- Cradles a survey aircraft on an indoor stand, holding it by a lug on each side.
- Datum: the fork's axis at its lowest point, on the middle plane; y sideways, z up.
- Two plastic pads hold the lugs. Their outer faces are at y ±130, with sockets 16.2 mm across and 14 mm deep, centred at z 243. The fork enters them from outside, pointing inward.
- A 14 mm keel bar is welded on top at the middle, and a turned head of 20 mm underneath.
- The aircraft's body is 216 mm wide and is lowered in from above. The wings pass about 50 mm above the pads' axis.
- Load: 20 kg, taken as 98 N on each pad, 116 mm from the middle.
- On show to clients. One per stand, 30 a year.

One tube bent into a fork needs no joints in its arms and looks clean. It is stainless 304, 16 mm across with a 2 mm wall, which fits the sockets and is polished after welding.

The worst bending is beside the head, about 105 mm inboard of the load: 98 × 105 = 10.3 N m. That gives 37 MPa, against a yield of about 205, so there is plenty left for knocks.

The arms rise at y ±168, which leaves 52 mm between tube and body on each side. Large bends of 130 mm radius at the bottom follow the round belly and leave a straight 76 mm for the keel and head. At the top, bends of 28 mm turn the ends inward. A straight 24 mm follows each, of which 14 mm sits in the pad.

CAD program (OpenSCAD, mm):

```openscad
// Stand fork.
//
// Drawn from the same datum, but lying flat: x runs sideways (the datum's y) and y runs up (its z).

$fn = 96;

PITCH = 7;  // nose up on the stand
BAR_Z = 140;
FORK_D = 16;
FORK_WALL = 2;
FORK_Y = 168;
FORK_BEND = 28;
FORK_BOW = 130;
PAD_Y = 110;
PAD_T = 20;
PAD_SOCKET = 14;
KEEL_D = 14;
KEEL_Z = -86.3;
KEEL_TILT = 2;
FORK_Z = KEEL_Z - (KEEL_D + FORK_D) / 2 / cos(KEEL_TILT);
FORK_RISE = (BAR_Z - FORK_Z) / cos(PITCH);
FORK_TIP = PAD_Y + PAD_T - PAD_SOCKET;

// Stations along a quarter bend to the left: [x, y, heading]
function bend(x, y, r, heading) =
    let (steps = $fn / 2)
    [for (i = [0 : steps])
        let (h = heading + 90 * i / steps)
        [x + r * sin(h), y - r * cos(h), h]];

// Circle of radius r, square to the path at station s
function ring(s, r) =
    [for (j = [0 : $fn - 1])
        let (a = 360 * j / $fn)
        [s[0] + r * cos(a) * sin(s[2]), s[1] - r * cos(a) * cos(s[2]), r * sin(a)]];

// The skin runs out along the outside and back through the bore
module tube(path, d, wall) {
    n = len(path);
    rings = concat(
        [for (i = [0 : n - 1]) ring(path[i], d / 2)],
        [for (i = [n - 1 : -1 : 0]) ring(path[i], d / 2 - wall)]
    );
    polyhedron(
        points = [for (r = rings) for (p = r) p],
        faces = [
            for (i = [0 : 2 * n - 1]) for (j = [0 : $fn - 1])
                let (a = i * $fn, b = (i + 1) % (2 * n) * $fn, k = (j + 1) % $fn)
                [a + j, a + k, b + k, b + j]
        ],
        convexity = 8
    );
}

path = concat(
    [[-FORK_TIP, FORK_RISE, 180]],
    bend(-FORK_Y + FORK_BEND, FORK_RISE - FORK_BEND, FORK_BEND, 180),
    bend(-FORK_Y + FORK_BOW, FORK_BOW, FORK_BOW, 270),
    bend(FORK_Y - FORK_BOW, FORK_BOW, FORK_BOW, 360),
    bend(FORK_Y - FORK_BEND, FORK_RISE - FORK_BEND, FORK_BEND, 450),
    [[FORK_TIP, FORK_RISE, 540]]
);

tube(path, FORK_D, FORK_WALL);
```
